The front bearing of a servo motor locates the shaft, so its outer ring must not slide back out of its housing. Design the part that keeps it there.

Take the housing's rear boss face as zero, backwards positive. The bearing is 72 mm across and stands 0.1 mm proud of that face. Touch only its outer ring, outside 63 mm diameter; the seal is soft and the inner ring turns. The boss is 84 mm across, with four M4 threads, 9 mm deep, on an 88 mm circle in small bosses of 11 mm. A 45 mm shaft collar runs through the middle.

Winding ends start 7.1 mm behind the face, and live copper wants at least 2 mm of air to any screw head. The push is 500 N backwards, when a pulley is fitted to the shaft. The part sees 120 °C and dry air. 3,000 a year.

Room is short: 7.1 mm to the copper, less 2 mm of air, leaves about 5 mm for plate and screw head together. A flat 2 mm steel plate with M4 button heads takes 4.2 mm. It has one outline and five holes, so I cut it by laser from S235 and zinc plate it; a stamping tool would save little at 3,000 a year.

The 63 mm bore leaves a 4.5 mm wide band on the outer ring and clears the shaft collar by 9 mm. The outside is 100 mm, which puts 3.75 mm of steel beyond the 4.5 mm screw holes.

The push is 125 N per screw. Between screw circle and bearing it has a lever of about 10 mm, which twists the ring: 500 x 10 / 2π = 800 N mm on a section of 18.5 x 2 mm, or 65 MPa on average. Midway between two screws it is more: 250 x (31.1 - 21.6) / 2 = 1190 N mm, or 96 MPa, where 31.1 and 21.6 mm are the mean distances of the screws and of the bearing's push from the diameter through that spot. S235 yields at 235 MPa. The plate springs over the 0.1 mm that the bearing stands proud, and so keeps it clamped. But a bearing's width may be up to 0.12 mm under nominal; the narrowest lies 0.02 mm below the face and has that much play. The 500 N also tilts the ring's section, whose mean radius is 41 mm and whose second moment is 18.5 x 2³ / 12 = 12.3 mm⁴, by about 800 x 41 / (206,000 x 12.3) = 0.013 rad. Over the 10 mm lever that is 0.13 mm, so the narrowest bearing moves back about 0.15 mm in all while the pulley is pushed on. It stays in its housing, and the plate springs back afterwards.

The part in CadQuery (millimetres):

```python
"""Bearing retainer."""

import cadquery as cq

clear = {3: 3.4, 4: 4.5, 5: 5.5, 6: 6.6}
retainer_circle = 88
bearing_relief_d = 63
retainer_d, retainer_thickness = 100, 2

retainer = (
    cq.Workplane("XY")
    .circle(retainer_d / 2)
    .circle(bearing_relief_d / 2)
    .polarArray(retainer_circle / 2, 45, 360, 4)
    .circle(clear[4] / 2)
    .extrude(retainer_thickness)
)

result = retainer
```
